This part links a finger lever to the locking bar that holds a trolling motor at its tilt angle. Heights are from the tilt hinge's axis.

The lever presses on the part's top end at +6 mm and drives it down by 10.6 mm. Three shelves of the casting guide it: a 10.5 mm hole from -4.6 to -11.1, and 5.5 mm holes from -42 to -46 and from -87 to -91. A coil spring, 8.5 mm outside and 6.5 mm inside, stands on the middle shelf. It is 34 mm long at rest and pushes the part up with 13 N, rising to 30 N. The locking bar has an M5 through thread from -92 to -102 and can't turn.

The spring and this part go in from above, in line with the holes. Fresh water reaches it. We need 30,000 a year.

A 5 mm rod passes the two lower holes with 0.25 mm a side and the spring with 0.75 mm. It is 107 mm long, from the lever at +6 to -101, so it fills 9 mm of the bar's thread and doesn't stick out below.

The spring needs a shoulder at -8 mm. I head a collar 9.5 mm across and 3 mm thick there. It covers the 8.5 mm spring and still drops through the 10.5 mm hole, so the rod goes in from above in one piece.

At full stroke the collar's top is at -15.6 mm, below that hole, and has to find its way back in. With the rod tilted as far as the lower holes let it, the collar is 0.25 + 30.9 x 0.5 / 49 = 0.57 mm off centre at -11.1 mm, where the hole leaves it 0.5 mm. A sharp top edge could catch under the shelf there and keep the bar from going home. So that edge has a 0.5 mm chamfer: the collar's top is 8.5 mm across, which leaves it 1 mm a side, and the slope leads the rest in.

The last 12 mm carry an M5 thread. Because the bar can't turn, the rod is screwed into it from the top, by a slot 0.8 mm wide and 1.5 mm deep. Nothing clamps this thread, so it takes thread locker: without it the motor's shaking could turn the rod out and let the bar drop.

Stainless 304 wire suits the water. Cold heading and thread rolling make the collar and thread without cutting a 9.5 mm bar down to 5 mm. At 30 N the stress is under 3 MPa, so handling and guidance set the diameter.

The model, in OpenSCAD:

```openscad
// Latch rod. z = 0 is its top end, 6 mm above the tilt hinge's axis.

$fn = 96;

rod_d = 5;
rod_l = 107;
rod_neck = 11;
rod_collar_d = 9.5;
rod_collar_h = 3;
rod_collar_chamfer = 0.5;
rod_slot = [0.8, 1.5];  // width, depth

eps = 0.01;

module collar() {
    translate([0, 0, -rod_neck - rod_collar_h])
        hull() {
            cylinder(d = rod_collar_d, h = rod_collar_h - rod_collar_chamfer);
            // leads it back into the upper hole
            cylinder(d = rod_collar_d - 2 * rod_collar_chamfer, h = rod_collar_h);
        }
}

module rod() {
    difference() {
        union() {
            translate([0, 0, -rod_l])
                cylinder(d = rod_d, h = rod_l);  // M5 at the tip
            collar();
        }

        // for a screwdriver
        translate([-rod_d, -rod_slot[0] / 2, -rod_slot[1]])
            cube([2 * rod_d, rod_slot[0], rod_slot[1] + eps]);
    }
}

rod();
```
